The top of a small helicopter servo carries the output bearing and the servo's mounting. From the centre of its lower rim: the layer below is 23 × 12 mm with a recess 21 × 10 × 0.9 mm; 1.2 mm thread-forming screws at (±9.9, ±4.4) reach z 3.8; a 1 mm gear pin at x 0 reaches z 6.75, above gears that end at z 4.7; a 4 × 7 × 2 mm bearing at x 5.7 has its underside at z 6.8, with a 4 mm shaft passing upward. A lug on the output wheel (radius 4.5, z 4.7 to 6.6, 28° wide, facing +x at neutral) must be stopped at ±90° with 63 N, the pin pushes sideways with 49 N and the bearing with 71 N, and M2 screws 27.6 mm apart hold the servo in a 23.4 × 12.4 mm opening; 30,000 a year.

One piece has to hold bearing, pin and stops in line, so I mould it in PA6-GF30. The mould pulls straight and parts through the mounting tabs, 1.3 mm above the rim.

The tabs are 2.8 mm thick and span 31.8 mm, with keyholes for the M2 screws and a cove at each root. The bearing seat is 6.96 mm, so the outer ring presses in from below up to a shoulder; a relief above keeps the inner ring free.

The pin enters a boss by 2 mm. Less the lead-ins that is 1.73 mm, so 49 N gives about 28 MPa. The end stop is a solid arc tied to both side walls, from radius 3.55 to 4.7 mm. The lug meets it on 0.95 × 1.75 mm, 38 MPa.

Pilot holes of 1.0 mm, 4.7 mm deep, let the screws form their own threads. Short spigots round them enter the recess below and locate the cover.

CAD program (build123d, mm):

```python
"""Top cover."""

import math
from collections import namedtuple
from build123d import *

LENGTH = 23
WIDTH = 12
CORNER = 1.0
WALL = 1.0
ROOM_L, ROOM_W, ROOM_CORNER = LENGTH - 2 * WALL, WIDTH - 2 * WALL, 0.4
DRAFT, COVE = 0.6, 0.25
PLAY = 0.05  # a side, at spigots and pockets
BOTTOM_H, MID_H, DECK_H = 2.7, 9.7, 4.6
FILM_T = 0.1
BOTTOM_Z = FILM_T
MID_Z = BOTTOM_Z + BOTTOM_H
DECK_Z = MID_Z + MID_H
TOP_Z = DECK_Z + DECK_H
SCREW_X, SCREW_Y = 9.9, 4.4
SCREWS = [(sx * SCREW_X, sy * SCREW_Y) for sx in (-1, 1) for sy in (-1, 1)]
SCREW_CLEAR, SCREW_PILOT, PILOT_DEPTH = 1.4, 1.0, 4.7
SPIGOT_H, SPIGOT_LEAD, RECESS = 0.8, 0.25, 0.9  # each layer enters a recess of the next
GEAR_FLOOR = TOP_Z - RECESS
MODULE = 0.3
SHIFT = 0.5
THINNING, SLOW_PINION_THINNING = 0.02, 0.01  # off each gear's teeth; the slow meshes decide the play at the arm
Gear = namedtuple("Gear", "count shift tip thinning")  # the pinions' tips are turned down to leave a land
THIRD_PINION, OUTPUT_WHEEL = Gear(9, SHIFT, 3.55, SLOW_PINION_THINNING), Gear(29, -SHIFT, 9.0, THINNING)
CENTRES = MODULE * (THIRD_PINION.count + OUTPUT_WHEEL.count) / 2
OUTPUT_X = 5.7
PIN_X = OUTPUT_X - CENTRES
FIRST_FACE, SECOND_FACE, THIRD_FACE, OUTPUT_FACE = 0.5, 0.7, 1.3, 2.3
GEAR_GAP, END_PLAY, PIN_PAD_H = 0.2, 0.05, 0.15
FIRST_Z = GEAR_FLOOR + PIN_PAD_H + END_PLAY
SECOND_Z = FIRST_Z + FIRST_FACE + GEAR_GAP
THIRD_Z = SECOND_Z + SECOND_FACE + GEAR_GAP
OUTPUT_Z = THIRD_Z + THIRD_FACE + GEAR_GAP
THIRD_L = OUTPUT_Z + OUTPUT_FACE - THIRD_Z
LEAD_IN = 0.1
PIN_D = 1.0
PIN_ENGAGED = 2.0
PIN_TOP = THIRD_Z + THIRD_L + END_PLAY + PIN_ENGAGED
BEARING_D = 7
BEARING_W = 2
BEARING_Z, BEARING_PRESS = TOP_Z + 6.8, 0.04  # pressed into the bare cover by its outer ring, up to the shoulder
LUG_HALF, LUG_BEVEL, TRAVEL = 14, 0.25, 90  # degrees to either side; three teeth wide
TAB_SPAN, TAB_W, TAB_Z, TAB_T, TAB_CORNER = 31.8, 11.6, 0.2, 2.8, 2
PARTING_Z, PARTING_STEP = 1.3, 0.1
MOUNT_PITCH, MOUNT_D, MOUNT_SLOT = 27.6, 2.1, 1.3  # keyholes for M2 screws
SIDE_HOLE_D, SIDE_HOLE_PITCH = 1.5, 7.1
ROOF_END, ROOF_SLOPE, ROOF_BEND_X, ROOF_BEVEL, ROOF_BLEND = 6.9, 6, 3.2, 1.3, 0.8
EDGE_ROUND, TAB_COVE = 0.3, 0.5
BOSS_D, BOSS_TOP, SHAFT_HOLE = 8.4, 9.6, 4.3
LABEL_X, LABEL_L, LABEL_W, LABEL_CORNER = -3.3, 4.8, 8.2, 0.5
COVER_POST, SEAT_RING_D, PIN_BOSS_D = 1.25, 8.6, 2.2
STOP_Z, STOP_R, STOP_W = OUTPUT_Z + OUTPUT_FACE + 3 * END_PLAY, 4.7, 2.8
UP = (Align.CENTER, Align.CENTER, Align.MIN)


def polar(radius, angle):
    return radius * math.cos(angle), radius * math.sin(angle)


def room(post, play=0.0):
    """The inside of a case layer, with a post of that radius round each screw."""
    with BuildSketch() as inside:
        Rectangle(ROOM_L - 2 * play, ROOM_W - 2 * play)
        with Locations(*[(x + math.copysign(post, x), y + math.copysign(post, y)) for x, y in SCREWS]):
            RectangleRounded(4 * post + 2 * play, 4 * post + 2 * play, post + play, mode=Mode.SUBTRACT)
        fillet([v for v in inside.vertices() if abs(v.X) > ROOM_L / 2 - 0.1 or abs(v.Y) > ROOM_W / 2 - 0.1], ROOM_CORNER - play)
    return inside.sketch


def drafted_room(post, rim, depth):
    """That inside as a solid, from the rim's height to a depth above (+) or below (-) it."""
    with BuildPart() as space:
        loft([Pos(0, 0, rim) * room(post), Pos(0, 0, rim + depth) * room(post, abs(depth) * math.tan(math.radians(DRAFT)))], ruled=True)
        fillet(space.edges().group_by(Axis.Z)[-1 if depth > 0 else 0], COVE)
    return space.part


def spigots(post):
    """Rings without their outer quarter, standing on z = 0, that carry the screw posts on into the corners of the next layer's recess."""
    with BuildPart() as rings:
        Box(ROOM_L - 2 * PLAY, ROOM_W - 2 * PLAY, SPIGOT_H, align=UP)
        chamfer(rings.edges().group_by(Axis.Z)[-1], SPIGOT_LEAD)
        with BuildSketch():
            with Locations(*SCREWS):
                Circle(post - PLAY)
                Circle(SCREW_CLEAR / 2, mode=Mode.SUBTRACT)
            with Locations(*[(x + math.copysign(post, x), y + math.copysign(post, y)) for x, y in SCREWS]):
                Rectangle(2 * post, 2 * post, mode=Mode.SUBTRACT)
        extrude(amount=SPIGOT_H, mode=Mode.INTERSECT)
    return rings.part


def roof_height(x):
    """On the straight part of the roof."""
    return ROOF_END + (x + LENGTH / 2) * math.tan(math.radians(ROOF_SLOPE))


def under_roof(inset, bevel):
    """All that lies under the roof, or under a ceiling so far inside it: a ramp, an arch and bevelled sides."""
    end, bend = LENGTH / 2 - inset + 0.1, (ROOF_BEND_X, roof_height(ROOF_BEND_X) - inset)
    with BuildPart() as space:
        with BuildSketch(Plane.XZ):
            with BuildLine():
                ramp = Line((-end, roof_height(-end) - inset), bend)
                arch = TangentArc(bend, (end, ROOF_END - 0.6 * inset - 0.1), tangent=ramp % 1)
                Polyline(arch @ 1, (end, -1), (-end, -1), ramp @ 0)
            make_face()
        extrude(amount=WIDTH / 2 - inset + 0.02, both=True)
        chamfer([e for e in space.edges() if abs(e.center().Y) > 1 and e.center().Z > ROOF_END - 2 * inset - 0.1], bevel)
    return space.part


LABEL_PLANE = Plane((LABEL_X, 0, roof_height(LABEL_X) - FILM_T), x_dir=(1, 0, math.tan(math.radians(ROOF_SLOPE))), z_dir=(-math.tan(math.radians(ROOF_SLOPE)), 0, 1))


def tab_plan(inset):
    """Both mounting tabs, each with its keyhole."""
    with BuildSketch() as plan:
        RectangleRounded(TAB_SPAN - 2 * inset, TAB_W - 2 * inset, TAB_CORNER - inset)
        with GridLocations(MOUNT_PITCH, 0, 2, 1):
            Circle(MOUNT_D / 2 + inset, mode=Mode.SUBTRACT)
        with GridLocations(TAB_SPAN, 0, 2, 1):
            Rectangle(TAB_SPAN - MOUNT_PITCH, MOUNT_SLOT + 2 * inset, mode=Mode.SUBTRACT)
        fillet([v for v in plan.vertices() if abs(v.Y) < MOUNT_SLOT and abs(v.X) > TAB_SPAN / 2 - 0.1], 0.5 - inset)
    return plan.sketch


def end_stops():
    """An arc under the bearing's seat, tied to both side walls, about the output axis. The lug meets its ends with its whole side."""
    x, y = polar(WIDTH, math.radians(TRAVEL + LUG_HALF))
    with BuildSketch() as arc:
        Circle(STOP_R)
        Rectangle(2 * STOP_W, WIDTH)
        Polygon((0, 0), (x, y), (-WIDTH, y), (-WIDTH, -y), (x, -y), align=None, mode=Mode.INTERSECT)
        Circle(BEARING_D / 2 + PLAY, mode=Mode.SUBTRACT)
    return arc.sketch


mouth, pin_seat = BEARING_Z - TOP_Z, PIN_TOP - PIN_ENGAGED - TOP_Z
output_axis = Axis((OUTPUT_X, 0, 0), (0, 0, 1))
with BuildPart() as hollow:  # the gear room
    add(drafted_room(COVER_POST, 0, BOSS_TOP))
    add(under_roof(WALL, ROOF_BEVEL / 2), mode=Mode.INTERSECT)
    with BuildSketch(Plane.XY.offset(mouth)):  # ring round the bearing
        with Locations((OUTPUT_X, 0)):
            Circle(SEAT_RING_D / 2)
    extrude(amount=BEARING_W, taper=-DRAFT, mode=Mode.SUBTRACT)
    with BuildSketch(Plane.XZ):  # the lug's way under the low end of the roof
        with Locations((OUTPUT_X, mouth)):
            way = OUTPUT_WHEEL.tip / 2 + 3 * PLAY
            Polygon((0, 0), (0, -WALL), (way, -WALL), (way, -LUG_BEVEL - PLAY), (way - LUG_BEVEL - PLAY, 0), align=None)
    revolve(axis=output_axis)
    extrude(Pos(OUTPUT_X, 0, STOP_Z - TOP_Z) * end_stops(), BOSS_TOP, dir=(0, 0, 1), mode=Mode.SUBTRACT)
    with BuildSketch(Plane.XY.offset(pin_seat)):  # boss for the gear pin
        with Locations((PIN_X, 0)):
            Circle(PIN_BOSS_D / 2)
    extrude(amount=PIN_ENGAGED + WALL, taper=-5, mode=Mode.SUBTRACT)
with BuildPart() as tabs:
    for height, step, draft in ((TAB_Z, PARTING_STEP, 0.04), (TAB_Z + TAB_T, 0, 0.06)):  # drafted both ways from the parting line, which shows as a small step
        loft([Pos(0, 0, PARTING_Z) * tab_plan(step), Pos(0, 0, height) * tab_plan(step + draft)], ruled=True)
    chamfer(tabs.faces().sort_by(Axis.Z)[-1].edges(), 0.15)
    with Locations((0, 0, TAB_Z + TAB_T)):
        with GridLocations(MOUNT_PITCH, SIDE_HOLE_PITCH, 2, 2):
            CounterSinkHole(SIDE_HOLE_D / 2, SIDE_HOLE_D / 2 + 0.15, counter_sink_angle=90)
with BuildPart() as roof:
    add(under_roof(0, ROOF_BEVEL))
    fillet([e for e in roof.edges() if e.bounding_box().size.X > ROOF_BEND_X and 1 < abs(e.center().Y) < ROOM_W / 2], ROOF_BLEND)
with BuildPart() as cover:
    with BuildSketch(Plane.XY.offset(PARTING_Z)) as parting:
        RectangleRounded(LENGTH, WIDTH, CORNER)
    extrude(amount=BOSS_TOP, taper=DRAFT)
    add(roof.part, mode=Mode.INTERSECT)
    fillet([e for e in cover.edges() if e.bounding_box().min.Z > TAB_Z + TAB_T and (abs(e.center().X) > ROOM_L / 2 or abs(e.center().Y) > ROOM_W / 2 + 0.3)], EDGE_ROUND)
    extrude(parting.sketch, -PARTING_Z, taper=DRAFT)
    chamfer(cover.edges().group_by(Axis.Z)[0], 0.1)
    add(tabs.part)
    with BuildSketch(Plane.XZ):  # cove at the root of each tab
        root = LENGTH / 2 - 0.05
        with Locations((0, TAB_Z + TAB_T)):
            Rectangle(2 * (root + TAB_COVE), 2 * TAB_COVE)
        with Locations((0, TAB_Z + TAB_T + TAB_COVE)):
            with GridLocations(2 * (root + TAB_COVE), 0, 2, 1):
                Circle(TAB_COVE, mode=Mode.SUBTRACT)
    extrude(amount=WIDTH / 2 - CORNER - 0.1, both=True)
    with BuildSketch(Plane.XY.offset(BOSS_TOP)):
        with Locations((OUTPUT_X, 0)):
            Circle(BOSS_D / 2)
    extrude(amount=-3, taper=-DRAFT)
    fillet(cover.edges().group_by(Axis.Z)[-1], EDGE_ROUND)
    with BuildSketch(LABEL_PLANE):  # recess for the label
        RectangleRounded(LABEL_L + 0.2, LABEL_W + 0.2, LABEL_CORNER + 0.1)
    extrude(amount=1, taper=-10, mode=Mode.SUBTRACT)
    add(hollow.part, mode=Mode.SUBTRACT)
    with BuildSketch(Plane.XZ):  # bearing seat with its lead-in, relief over the inner ring and shaft hole
        with Locations((OUTPUT_X, 0)):
            seat, top = (BEARING_D - BEARING_PRESS) / 2, mouth + BEARING_W
            Polygon((0, mouth), (BEARING_D / 2 + PLAY, mouth), (seat, mouth + 0.3), (seat, top), (seat - 0.6, top), (seat - 0.7, top + 0.1),
                    (SHAFT_HOLE / 2, top + 0.1), (SHAFT_HOLE / 2, BOSS_TOP), (0, BOSS_TOP), align=None)
    revolve(axis=output_axis, mode=Mode.SUBTRACT)
    with Locations(Location((PIN_X, 0, pin_seat), (180, 0, 0))):
        CounterSinkHole(PIN_D / 2, PIN_D / 2 + LEAD_IN, PIN_ENGAGED + 0.15, 60)
    with Locations(*[Location(at, (180, 0, 0)) for at in SCREWS]):
        CounterSinkHole(SCREW_PILOT / 2, SCREW_CLEAR / 2, PILOT_DEPTH, 60)
    add(spigots(COVER_POST), rotation=(180, 0, 0))

result = cover.part
```
